- Design the housing that keeps a ball-shaped rover on a lander's deck until it is pushed out sideways.
- Rover: 80 mm across, 0.25 kg. It leaves along −y. At launch it sees 6 g.
- Datum: on the deck, on the rover's centreline, at the plane 26 mm behind the stowed ball.
- Deck: M4 threads at x = ±55.5, y = −20 and −95.
- Ejector: a 12 mm bush along y, centred 40.5 mm above the deck at y = 0. Its spring pushes with 13 N.
- Latch: a bought pin puller stands above the ball at y = −66. Its 5 mm pin drops into the ball, and its two M3 fixings are at x = ±17.
- The foot of the next housing begins at x = −74.
- Vacuum. One a year.

The holder has to guide the ball, and to hold latch and ejector in line with it. One folded sheet does all three, so their holes are cut in one flat blank. It is 1.52 mm aluminium 5052-H32, laser cut and bent.

The inside is 81 mm wide and high, which gives an 80 mm ball 0.5 mm a side when centred. The front is open. Two side walls end in feet turned outward to the deck's threads. They reach x = ±64.5, clear of the neighbour at −74.

The back wall has a 12.2 mm hole for the bush. It stops 1 mm above the deck, so that the feet alone decide how the holder sits.

The roof has a 5.5 mm hole for the latch pin, and two 3 mm holes for pressed-in studs that leave no screw heads in the ball's way. Side and back walls are separate flaps with open corners, so no seam needs welding.

The part in CadQuery (millimetres):

```python
"""Ball holder. x and y start at the brief's datum, but z = 0 is the underside of the roof: the deck is at z = -81."""

import cadquery as cq

CLEAR = {3: 3.4, 4: 4.5, 6: 6.6, 8: 9}  # clearance holes
LIP = 24
LIP_HOLE = 15
HOLDER_T = 1.52
BALL_BAY = (81, 81, 115)
BUSH_D = 12
LATCH_Y = 66
LATCH_PIN = 5
PULLER_EAR = 17

PULLER_SPOTS = [(-PULLER_EAR, -LATCH_Y), (PULLER_EAR, -LATCH_Y)]

(width, height, length), t = BALL_BAY, HOLDER_T
side = width / 2

roof = cq.Workplane("XY").box(width - 2 * t, length - t, t, centered=(True, False, False)).translate((0, -length, 0))

# side wall with its lip, bent with inside radius t
wall = (
    cq.Workplane("XZ", origin=(0, -t - 2, 0))
    .moveTo(side + LIP, -height)
    .lineTo(side + 2 * t, -height)
    .tangentArcPoint((side, 2 * t - height), relative=False)
    .lineTo(side, -t)
    .tangentArcPoint((side - t, 0), relative=False)
    .lineTo(side - 2 * t, 0)
    .lineTo(side - 2 * t, t)
    .lineTo(side - t, t)
    .tangentArcPoint((side + t, -t), relative=False)
    .lineTo(side + t, 2 * t - height)
    .tangentArcPoint((side + 2 * t, t - height), relative=False)
    .lineTo(side + LIP, t - height)
    .close()
    .extrude(length - t - 4)
)

# end wall, 1 mm clear of the deck
end_wall = (
    cq.Workplane("YZ", origin=(t + 2 - side, 0, 0))
    .moveTo(0, 1 - height)
    .lineTo(0, -t)
    .tangentArcPoint((-t, 0), relative=False)
    .lineTo(-2 * t, 0)
    .lineTo(-2 * t, t)
    .lineTo(-t, t)
    .tangentArcPoint((t, -t), relative=False)
    .lineTo(t, 1 - height)
    .close()
    .extrude(width - 2 * t - 4)
)

lip_holes = (
    cq.Workplane("XY", origin=(0, -length / 2, 3 - height))
    .rarray(width + 2 * LIP_HOLE, length - 40, 2, 2)
    .circle(CLEAR[4] / 2)
    .extrude(-4)
)
latch_hole = cq.Workplane("XY", origin=(0, -LATCH_Y, -1)).circle((LATCH_PIN + 0.5) / 2).extrude(t + 2)
puller_holes = cq.Workplane("XY", origin=(0, 0, -1)).pushPoints(PULLER_SPOTS).circle(3 / 2).extrude(t + 2)
bush_hole = cq.Workplane("XZ", origin=(0, t + 1, -height / 2)).circle((BUSH_D + 0.2) / 2).extrude(t + 2)

result = (
    roof.union(wall)
    .union(wall.mirror("YZ"))
    .union(end_wall)
    .cut(lip_holes)
    .cut(latch_hole)
    .cut(puller_holes)
    .cut(bush_hole)
)
```
